Under the right end of a cabinet's 12 mm top board goes a glued border that thickens it where the side hangs from it, with 150 N of proof load. Take the side's centreline and front edge as datum: the top's edge lies 22.5 mm outward and 15 mm forward, and the wall 127 mm back. A front border 9 mm thick, its lower outer edge rounded to 8 mm, meets this one in a 45 degree mitre from the top's front corner. On the centreline, 6 mm cam-bolt threads pass at 26 and 90 mm back and a 6 mm dowel rises 8 mm at 58 mm. A hanging rail, 105 to 123 mm back, has a notch 9 mm high that starts 48.5 mm inward, and a 4 mm screw comes up through it 35.5 mm inward and 114 mm back. The room is damp; 20,000 a year.

Two neighbours set the thickness: the front border and the rail's notch are both 9 mm, so this piece is 9 mm MDF too, in the moisture-resistant grade MDF.H because the room is damp. It is sawn with its mitre, routed, drilled and painted, except on its glued faces.

The width is 70 mm. That stops 1 mm short of the notch's shoulder and leaves 12 mm of board beyond the rail screw's centre, so the screw does not split out of the inner edge. It also gives the rail a broad seat to bear on.

All the holes go right through, since the top above continues or covers them: 4.5 mm pilots for the bolts, 2.8 mm for the rail screw and 6 mm for the dowel, which ends 1 mm below the top board. The lower outer edge has the same 8 mm round as the front border, so the moulding runs on round the corner.

The model, in CadQuery:

```python
"""Right border."""

import cadquery as cq

BODY_W = 600
BODY_D = 127
SIDE_T = 15
OVERHANG = 15  # alike at both ends of top and bottom, and at the top's front
BORDER_T, BORDER_R = 9, 8
BORDER_W = 70  # wide enough to take the hanging rail's screws
SIDE_X = (BODY_W - SIDE_T) / 2
LARGE_PILOT = 2.8
PITCH = 32
DOWEL_Y = 58  # a screwdriver on the rear cam clears the hanging rail
FIXING_Y = (DOWEL_Y - PITCH, DOWEL_Y + PITCH)
DOWEL_D = 6
BOLT_PILOT = 4.5
REBATE_D = 4
HANGER_T = 18
HANGER_SCREW_X = 257
BACK_Y = BODY_D - REBATE_D
HANGER_Y = BACK_Y - HANGER_T / 2

outer = OVERHANG + SIDE_T / 2
inner = outer - BORDER_W
border = (
    cq.Workplane("XY")
    .polyline([(outer, -OVERHANG), (outer, BODY_D), (inner, BODY_D), (inner, BORDER_W - OVERHANG)])
    .close()
    .extrude(BORDER_T)
    .faces("<Z")
    .edges(">X")
    .fillet(BORDER_R)
    .faces(">Z")
    .workplane(origin=(0, 0, 0))
    .pushPoints([(0, y) for y in FIXING_Y])
    .hole(BOLT_PILOT)
    .pushPoints([(0, DOWEL_Y)])
    .hole(DOWEL_D)
    .pushPoints([(HANGER_SCREW_X - SIDE_X, HANGER_Y)])
    .hole(LARGE_PILOT)
)

result = border
```
